- Where an upright phase conductor passes a horizontal neutral bar inside a transformer, this part keeps the two apart and steadies the conductor.
- Both are bare copper, 25 x 5 mm, crossing at right angles with their broad faces towards each other. The gap between those faces is 17 mm.
- A 3 mm cotton cord is then drawn diagonally round conductor, part and bar, and pulls them together.
- Voltage across the part: 240 V.
- It is dried under vacuum with the windings, then stays in mineral oil at up to 100 °C.
- Needed: three per transformer, 900 a year.

A small block in compression between two live bars needs to insulate, keep its thickness under a tight cord and survive hot oil. Densified wood does all of that. The block is cut from a square strip, so each one takes a single saw cut and needs no drilling.

It is 17 mm long, to fill the gap, so neither bar is bent when the cord is tightened. The 240 V between the bars then has 17 mm of wood surface to cross.

The other two sides are 25 mm, the width of both bars. The block thus covers the whole crossing and gives each bar its full width to rest on. Its corners line up with those of the crossing, so the diagonal cord runs past them without being pushed outward. A larger block would hold the cord off the copper.

The block is glued to the phase conductor, which keeps it in place while the cord is tied.

CAD program (CadQuery, mm):

```python
"""Riser spacer."""

import cadquery as cq

LV_IN = (6, 8, 192)
LV_OUT = (20, 8, 192)
BAR_W = 25
BAR_T = 5
RISER_JOG = 42
START_Y, FINISH_Y = LV_IN[2] / 2 + LV_IN[0] - BAR_T / 2, LV_OUT[2] / 2 + LV_OUT[0] + LV_OUT[1] + BAR_T / 2
NEUTRAL_Y, LINE_Y = START_Y + RISER_JOG + BAR_T, FINISH_Y + RISER_JOG
length = BAR_W
width = BAR_W
t = LINE_Y - NEUTRAL_Y - BAR_T

result = cq.Workplane("XY").rect(length, width).extrude(t)
```
